- Keeps two ball bearings apart on a fixed axle inside a turning wheel hub, so that tightening the end screw doesn't load their balls.
- Axle: 12 mm across.
- Bearings: 12 × 24 × 6 mm. Their inner rings are 15.8 mm across on the outside, and their facing sides must stand 68 mm apart.
- The hub turns round it, with a 20 mm bore between the bearings.
- Clamping force from an M8 screw: allow 8 kN end to end.
- It doesn't turn. The bearings are sealed, and the space between them is dry.
- 200 a year.

Only the inner rings may be clamped, so the sleeve has to stay within their 15.8 mm. An outside diameter of 15 mm does that and leaves 2.5 mm to the turning hub. The bore is 12.2 mm, which slides over the axle without locating on it.

That leaves a section of 60 mm². Under 8 kN it sees 134 MPa, about half of what 6061-T6 bears. Aluminium would be strong enough, but not stiff enough: at 69 GPa it would shorten by 134 / 69,000 × 68 = 0.13 mm, more than the play of two bearings this small can be trusted to take up, so the screw would load the balls after all. So the sleeve is steel, which also bears the 134 MPa and shortens by only 0.04 mm. It is 68.04 mm long, so that it measures 68 mm when clamped.

The length is the size that matters: a short sleeve would preload the balls, a long one would push the bearings off their seats in the hub. It is cut from steel tube, drilled to size and faced on the lathe to 68.04 mm with both ends square, then tumbled to take the burrs off.

The part in build123d (millimetres):

```python
"""Hub spacer."""

from functools import cache
from build123d import *

GAUGE = 620
PIVOT_X = 70
ARM_END = 160
PLATE_T = 14
PULLEY_GAP = 5
BEARING_6901 = (12, 24, 6)
HUB_RECESS = 3
TYRE_W = 44
SPACER_BORE = 12.2
SPACER_SQUEEZE = 0.04  # the steel sleeve shortens by this when clamped with 8 kN
AXLE_SHOULDER = 15
PLATE_X = PIVOT_X + ARM_END
HUB_X = PLATE_X + PLATE_T + PULLEY_GAP
HUB_L = GAUGE / 2 + TYRE_W / 2 - HUB_X
HUB_SPAN = HUB_L - HUB_RECESS  # over both bearings
UP = (Align.CENTER, Align.CENTER, Align.MIN)
CUT = Mode.SUBTRACT


@cache
def ring(bore, outside, length):
    with BuildPart() as piece:
        Cylinder(outside / 2, length, align=UP)
        Cylinder(bore / 2, length, align=UP, mode=CUT)
    return piece.part


result = ring(SPACER_BORE, AXLE_SHOULDER, HUB_SPAN - 2 * BEARING_6901[2] + SPACER_SQUEEZE)
```
